Users plug their gripper into a robot's forearm through this cover, which also hides a belt drive. The origin is the wrist's bending axis on the forearm's flat side face, with distances toward the elbow. The face has a nose of 31.3 mm radius and widens to 72 mm at 136 mm. M2.5 threads lie at −28 on the centre line, at 0 (±28 mm), at 52 (±29.5) and at 130 (±32). Pulleys at 0 and 73.5 mm stand 5.3 and 6.1 mm above the face, and a Ø31 motor tail at 112.5 mm stands 8 mm. At 136 mm the forearm's flange rises across the face and closes the cover's end: it is 13 mm high in the middle, and its corners are rounded to 42.5 mm radius about the forearm's axis, which lies 27 mm below the face. The bought nine-pin socket snaps into a window 15 by 6.4 mm and must face the wrist. Indoor use, IP40, 1,500 a year.

The socket has to face along the arm, so it needs an upright wall. I let the cover rise from 8 mm at the wrist to 19.5 mm between 73 and 92 mm, and sink a recess 45 mm long into the slope. The recess's end wall holds the window, and its 8.6 mm floor gives the plug room.

With a 1.7 mm wall, the inside clears the wrist pulley by 1 mm and the motor pulley under the recess by 0.8 mm.

ABS is moulded with 2° of draft. The window is an undercut, so the mould has one slide for it. The seven screws sit in notches on 2 mm floors, and the rim lies flush with the casting's edge.

The end toward the elbow is open, and the flange alone does not quite close it. At the two upper corners the plain wall's inside lies 43.7 mm from the forearm's axis and the flange's edge 42.5 mm; without a rib, this slit of 1.2 mm lets in a 1 mm wire and misses IP40. So a rib 1 mm high runs round both corners inside that end, and leaves 0.2 mm in height. It is 1 mm wide, 0.6 of the wall, to keep sink marks off the outside. Lengthwise the end stands off the flange by 0.4 mm at the face and, with the draft, by 0.8 mm at the corners, so the gap left is √(0.2² + 0.8²) = 0.8 mm, too narrow for the wire.

The part in CadQuery (millimetres):

```python
"""Left forearm cover."""

from math import acos, atan2, cos, degrees, hypot, radians, sin, tan
import cadquery as cq

CLEAR = {2.5: 2.9, 3: 3.4, 4: 4.5, 5: 5.5, 6: 6.6, 8: 9}


def polar(r, angle):
    return r * cos(radians(angle)), r * sin(radians(angle))


def grid(us, vs):
    return [(u, v) for u in us for v in vs]


def both(v):
    return -v, v


def under(z, x=0):
    return cq.Plane((x, 0, z), (1, 0, 0), (0, 0, -1))


COVER_WALL = 2
COVER_DRAFT = 2
BOSS_FILLET = 1
FORE_FLANGE = -136
FORE_HALF = 27
FORE_R = 32
FORE_ROOT = 36.5
FORE_COVER_HOLES = [(-28, 0), *grid([0], both(28)), *grid([52], both(29.5)), *grid([130], both(32))]
FORE_COVER_WALL = 1.7
CREASE_FILLET, RECESS_FILLET, SKIRT_FILLET, RECESS_ROOT = 4, 1.5, 1.3, FORE_COVER_WALL / 2  # of the forearm covers' inside corners
LEFT_COVER = [(-34, 8, 29), (9, 8, 29), (26, 9.5, 29), (69, 17.5, 27), (73, 19.5, 22), (92, 19.5, 22), (139, 12.7, 22)]
COVER_RECESS, USER_SOCKET_AT, USER_SOCKET = (72, 45, 5, 8.6), (15, 13.2), (15, 6.4)  # end, length, edge, floor; v and height; window
USER_WINDOW_DEPTH = 4  # through the wall and the fillet behind it
END_RIB = (42.7, 1)  # keeps a 1 mm wire out at the flange's corners: radius about the forearm's axis, and width


def cover_section(u, high, flat, crease=0):
    """The cover's cross-section at u: a flat top with sides falling at 45 degrees."""
    points = [(-flat, high), (-flat - 24, high - 24), (flat + 24, high - 24), (flat, high)]
    wire = cq.Wire.makePolygon([cq.Vector(u, v, h) for v, h in points], close=True)
    if crease:
        wire = wire.fillet2D(crease, [vertex for vertex in wire.Vertices() if vertex.Z > high - 1])
    return wire


def forearm_outline(r, root, length, z):
    """Round at the wrist axis, widening along u."""
    u, v = polar(r, degrees(atan2(root, length) + acos(r / hypot(root, length))))
    return (
        cq.Workplane("XY", origin=(0, 0, z))
        .moveTo(u, -v)
        .lineTo(length, -root)
        .lineTo(length, root)
        .lineTo(u, v)
        .threePointArc((-r, 0), (u, -v))
        .close()
    )


def screw_notches(body, spots, d, floor, height, less):
    """Drafted notches for the screw heads, open toward the rim: (u, v, direction). A cover's hollow goes round them."""
    drop = height + 1 - floor + (floor + 2 if less else 0)
    wide = d + 2 * less + 2 * (height + 1 - floor) * tan(radians(COVER_DRAFT))
    for u, v, way in spots:
        du, dv = polar(8, way)
        body = body.cut(
            cq.Workplane(under(height + 1))
            .center(u + du, -v - dv)
            .slot2D(16 + wide, wide, -way)
            .extrude(drop, taper=COVER_DRAFT)
        )
    return body


def ridges(core):
    """The sharp edges of a cover's core that would leave a notch in the moulding: not those of its foot, nor those of its upright open end."""
    solid = core.val()

    def sharp(edge):
        if edge.Length() <= 0.001:
            return False
        middle = edge.positionAt(0.5)
        if not -FORE_R <= middle.x <= -FORE_FLANGE:
            return False
        normals = [face.normalAt(middle) for face in edge.ancestors(solid, "Face").Faces()]
        if len(normals) != 2 or min(normal.z for normal in normals) <= -0.3:
            return False
        a, b = normals
        # beside a convex edge, a step out of one face and into the other leaves the solid
        return degrees(a.getAngle(b)) > 35 and not solid.isInside(middle + (a - b) * 0.01)

    return core.edges().filter(sharp)


def forearm_cover_skin(rows, less, recess):
    sections = [cover_section(u, high - less, flat - 0.4 * less, CREASE_FILLET if less else 0) for u, high, flat in rows]
    skin = cq.Workplane(obj=cq.Solid.makeLoft(sections, True)).cut(recess)
    if less:
        skin = ridges(skin).fillet(RECESS_FILLET)

    skin = skin.intersect(
        forearm_outline(FORE_R - 0.7 - less, FORE_ROOT - 0.7 - less, -FORE_FLANGE - 0.4 + less, -1 if less else 0)
        .extrude(24, taper=COVER_DRAFT)
    )
    if less:
        skin = ridges(skin).fillet(SKIRT_FILLET)

    ways = [180 if not v else (45 if u > 100 else 90) * v / abs(v) for u, v in FORE_COVER_HOLES]
    notches = [(*spot, way) for spot, way in zip(FORE_COVER_HOLES, ways)]
    skin = screw_notches(skin, notches, 5.1, COVER_WALL, 20, less)
    if less:
        skin = ridges(skin).fillet(BOSS_FILLET)
    return skin


def end_rib_room():
    """What the core gives up at the open end for the rib, whose inner side has the cover's draft."""
    r, wide = END_RIB
    start = cq.Plane((-FORE_FLANGE - 0.4 - wide, 0, 0), (0, 1, 0), (1, 0, tan(radians(COVER_DRAFT))))
    return cq.Workplane(start).center(0, -FORE_HALF).circle(r + 5).circle(r).extrude(4)


def left_cover_skin(less=0):
    end, length, edge, floor = COVER_RECESS
    recess = (
        cq.Workplane(under(floor + 14))
        .center(end - length / 2, -edge - 20)
        .placeSketch(cq.Sketch().rect(length + 2 * less, 40 + 2 * less).vertices().fillet(2 + less))
        .extrude(14 + less, taper=COVER_DRAFT)
        .faces("<Z")
        .edges()
        .fillet(RECESS_ROOT + less)
    )
    skin = forearm_cover_skin(LEFT_COVER, less, recess)
    if less:
        skin = skin.cut(end_rib_room())
    return skin


screw_holes = cq.Workplane("XY").pushPoints(FORE_COVER_HOLES).circle(CLEAR[2.5] / 2).extrude(COVER_WALL)
user_window = (
    cq.Workplane("YZ", origin=(COVER_RECESS[0] - 0.5, *USER_SOCKET_AT))
    .rect(*USER_SOCKET)
    .extrude(USER_WINDOW_DEPTH)
)

result = left_cover_skin().cut(left_cover_skin(FORE_COVER_WALL)).cut(screw_holes).cut(user_window)
```
